This part joins a 1.25 kg servo motor to the bed and screw support of a linear slide and must keep motor and screw in line under 3.9 N m of peak torque. Heights are from the bed's underside, widths from the centreline. The motor's axis is 37 mm up; it has a 60 mm square flange, a 50 mm spigot 3 mm long and holes for M5 × 20 screws on a 70 mm circle at 45°, through 12 mm of flange. From the other side the support brings a 49.96 mm pilot, 4 mm long, on the same axis, and M4 threads at ±29.5 mm, 47 mm up. The 104 mm wide bed has M4 threads at ±38 mm, 16 mm up. Fixtures pass at 69 mm; 1,000 a year, indoors.

Alignment comes from a single 50 mm H7 bore right through the plate: the motor's spigot enters from one side and the support's pilot from the other. At 9 mm thick, 3 and 4 mm of engagement leave 2 mm between them, so neither bottoms on the other. The same thickness gives the M5 motor screws 8 mm of thread.

Two of the M4 screws lie partly under the motor's flange. Their heads are sunk in counterbores 4.5 mm deep, and the motor still seats flat. The bed's screws at ±38 mm are outside the flange and need only plain holes.

I mill it from 6061-T6, with the motor's face, the bore and the bolt holes cut in one set-up so that they stay square to each other. The outline is 104 mm wide and stops at 67 mm, below passing fixtures.

The model, in build123d:

```python
"""Motor plate. The motor's face is z = 0.

The plate lies flat: x runs across from the centreline and y up from the bed's underside.
Names in _Y are widths, along x; names in _Z are heights, along y.
"""

import math
from build123d import *

WIDTH = 104
AXIS_Z = 37  # screw and motor above the bed's underside
LEAD_IN = 0.5
CLEAR = {2: 2.2, 3: 3.4, 4: 4.5, 5: 5.5}
COUNTERBORE = {2: 4.4, 3: 6.4, 4: 8, 5: 9.5}
MOTOR_PLATE_T = 9
PLATE_BOTTOM, PLATE_TOP, PLATE_R = 0.5, 67, 19
BEVEL_IN, BEVEL_Z = 2.5, 8.5  # along the lower edge, as on the bed
END_SCREW_Y = 38
END_SCREW_Z = 16
REAR_SCREW_Y, REAR_SCREW_Z, REAR_SCREW_SINK = 29.5, 47, 4.5
SPIGOT_D = 50
MOTOR_PCD = 70
SIDES = (-1, 1)


def profile(corners):
    """A face through corners (u, v) or (u, v, radius)."""
    with BuildSketch() as face:
        Polygon(*[c[:2] for c in corners], align=None)
        for c in corners:
            if len(c) > 2:
                fillet(face.vertices().sort_by_distance((c[0], c[1], 0))[0], c[2])
    return face.sketch


def mirrored(far, near=None):
    """A whole section from its halves, each listed from the bottom up."""
    return [*far, *[(-c[0], *c[1:]) for c in reversed(near or far)]]


def facing(point, way):
    """A place whose z points along way."""
    return Location(Plane(origin=point, z_dir=way))


def polar(diameter, angle):
    return diameter / 2 * math.cos(math.radians(angle)), diameter / 2 * math.sin(math.radians(angle))


END_SCREWS = [(s * END_SCREW_Y, END_SCREW_Z) for s in SIDES]
REAR_SCREWS = [(s * REAR_SCREW_Y, REAR_SCREW_Z) for s in SIDES]
MOTOR_BOLTS = [polar(MOTOR_PCD, a) for a in (45, 135, 225, 315)]
PLATE_OUTLINE = mirrored([(WIDTH / 2 - BEVEL_IN, PLATE_BOTTOM), (WIDTH / 2, BEVEL_Z), (WIDTH / 2, PLATE_TOP, PLATE_R)])

with BuildPart() as plate:
    with BuildSketch():
        add(profile(PLATE_OUTLINE))
        with Locations((0, AXIS_Z)):  # H7, for the motor's spigot and the support's pilot
            Circle(SPIGOT_D / 2, mode=Mode.SUBTRACT)
    extrude(amount=MOTOR_PLATE_T)
    chamfer([e for e in plate.edges().filter_by(GeomType.CIRCLE) if math.isclose(e.radius, SPIGOT_D / 2)], LEAD_IN)
    with Locations(*[(y, AXIS_Z + z) for y, z in MOTOR_BOLTS]):
        Hole(5 / 2)
    with Locations(*END_SCREWS):
        Hole(CLEAR[4] / 2)
    with Locations(*[facing((y, z, 0), (0, 0, -1)) for y, z in REAR_SCREWS]):
        CounterBoreHole(CLEAR[4] / 2, COUNTERBORE[4] / 2, REAR_SCREW_SINK)

result = plate.part
```
